A small servo drives a robot's wrist by a toothed belt. This part mounts the servo on a wall inside the forearm and lets the belt be tightened. Datum: motor axis in its middle position.

- Wall: an opening 72 mm along the belt and 64 across, its middle 2 mm off the axis, away from the wrist. Four M4 threads at ±45 along and ±14 across.
- Motor: 60 mm frame; it lies behind this part and goes in through the opening together with it. Spigot Ø50 × 3; four M4 screws on a 70 mm circle at 45° come through its 7 mm flange.
- Belt: its runs pass 24 mm either side of the axis. The fixing screws must be reached between them.
- Adjustment: at least 1.5 mm each way along the belt.
- The pulley starts 6 mm above the wall.
- Shaft pull about 100 N. 300 a year.

With only 6 mm under the pulley, the mount has to be a flat plate. Steel 5 mm thick leaves 1 mm clear, and an M4 thread cut straight into it has 5 mm of engagement, so no nuts are needed behind the belt.

The blank is laser-cut, 108 × 68 mm, and laps the opening by 2 mm on its long sides. A 50 mm bore takes the motor's spigot and is finished by machining, since it sets the pulley's position. The four motor threads are tapped on the 70 mm circle.

Four slots, 4.5 mm wide with 4 mm between their end centres, let the plate slide 2 mm each way. They lie 14 mm either side of the belt's middle line, inside its runs, so a key reaches the screws with the belt fitted. Four M4 screws at 4 kN hold 4 × 4,000 × 0.15 = 2.4 kN by friction, far above the pull.

The part in CadQuery (millimetres):

```python
"""Motor plate. Slides in its slots to tension the belt"""

import cadquery as cq

LEAD = 0.5  # lead-in chamfer of bores and spigots
CLEAR = {3: 3.4, 4: 4.5, 5: 5.5, 6: 6.6, 8: 9, 10: 11, 16: 18}


def corners(x, y, centre=(0, 0)):
    return [(centre[0] + i * x, centre[1] + j * y) for i, j in ((1, 1), (-1, 1), (-1, -1), (1, -1))]


SPIGOT, PCD, SCREW = 50, 70, 4
MOTOR_PLATE, MOTOR_PLATE_T, MOTOR_PLATE_SCREWS, BELT_TAKE_UP = (108, 68), 5, corners(45, 14), 4  # the screws lie between the belt's runs

plate = (
    cq.Workplane("XY")
    .box(*MOTOR_PLATE, MOTOR_PLATE_T, centered=(True, True, False))
    .edges("|Z")
    .fillet(6)
    .faces(">Z")
    .workplane()
    .hole(SPIGOT)
    .faces("<Z")
    .edges(cq.selectors.RadiusNthSelector(-1))
    .chamfer(LEAD)
)

plate = (
    plate.faces(">Z")
    .workplane(origin=(0, 0, MOTOR_PLATE_T))
    .pushPoints(MOTOR_PLATE_SCREWS)
    .slot2D(BELT_TAKE_UP + CLEAR[4], CLEAR[4])
    .cutThruAll()
)

plate = (
    plate.faces(">Z")
    .workplane(origin=(0, 0, MOTOR_PLATE_T))
    .polarArray(PCD / 2, 45, 360, 4)
    .hole(SCREW)
)

result = plate
```
